Twelve magnets are glued inside a steel rotor cup, and something has to space them while the glue sets. It stays in the rotor afterwards, at 3,600 rpm.

Datum: a shoulder in the cup's bore, z along the axis towards the open end. From the shoulder outward the bore is 190.4 mm; behind it, 189.4 mm. The magnets are arcs 4 mm thick, 40 mm long and 24 degrees wide, set every 30 degrees against the bore. Each must begin 3 mm from the shoulder. Neighbours have opposite poles, so they pull towards each other.

The stator inside has a radius of 90 mm, and the magnets' inner faces are at 91.2 mm. Nothing may stand further in than those faces. The rotor gets warm. We build 3,000 a year.

Two positions have to be set, along the axis and round it. A ring does the first and fingers do the second.

The ring is 3 mm thick and lies on the shoulder, so magnets pushed down on it begin at the right height. It is 190 mm outside, 0.2 mm clear of the bore all round, and 184 mm inside. That puts its inner face 0.8 mm behind the magnets' faces and 2 mm from the stator.

Twelve fingers stand on it in the 6 degree gaps. They are 9.4 mm wide at the root, which leaves about 0.1 mm on each side, and they stop the magnets from snapping together. They are 25 mm tall, enough to keep a 40 mm magnet straight, and taper by 0.6 degrees so that they leave the mould.

It is one moulding in PA6-GF30, which is not magnetic and gives the flux no short cut between poles. Spinning throws the magnets against the steel cup, so the cage carries only itself.

CAD program (OpenSCAD, mm):

```openscad
// Magnet cage.

$fn = 360;

STATOR_D = 180;
POLES = 12;
AIR_GAP = 1.2;
MAGNET_T = 4;
MAGNET_ARC = 24;
CAGE_T = 3;
CUP_ID = STATOR_D + 2 * (AIR_GAP + MAGNET_T);

r = CUP_ID / 2 - 0.2 - CAGE_T / 2;

post_h = 25;
post_taper = 0.6;
post_size = [
    CAGE_T - 0.4,
    (r - CAGE_T / 2) * (360 / POLES - MAGNET_ARC) * PI / 180 - 0.2
];
eps = 0.01;

module ring() {
    linear_extrude(CAGE_T)
        difference() {
            circle(r + CAGE_T / 2);
            circle(r - CAGE_T / 2);
        }
}

// Drafted on all four sides, sunk into the ring by eps
module post() {
    foot = post_size + 2 * eps * tan(post_taper) * [1, 1];
    tip = post_size - 2 * post_h * tan(post_taper) * [1, 1];

    translate([0, 0, -eps])
        linear_extrude(post_h + eps, scale = [tip.x / foot.x, tip.y / foot.y])
            square(foot, center = true);
}

module posts() {
    for (i = [0 : POLES - 1])
        rotate(180 / POLES - MAGNET_ARC / 2 + i * 360 / POLES)
            translate([r - 0.06, 0, CAGE_T])
                post();
}

union() {
    ring();
    posts();
}
```
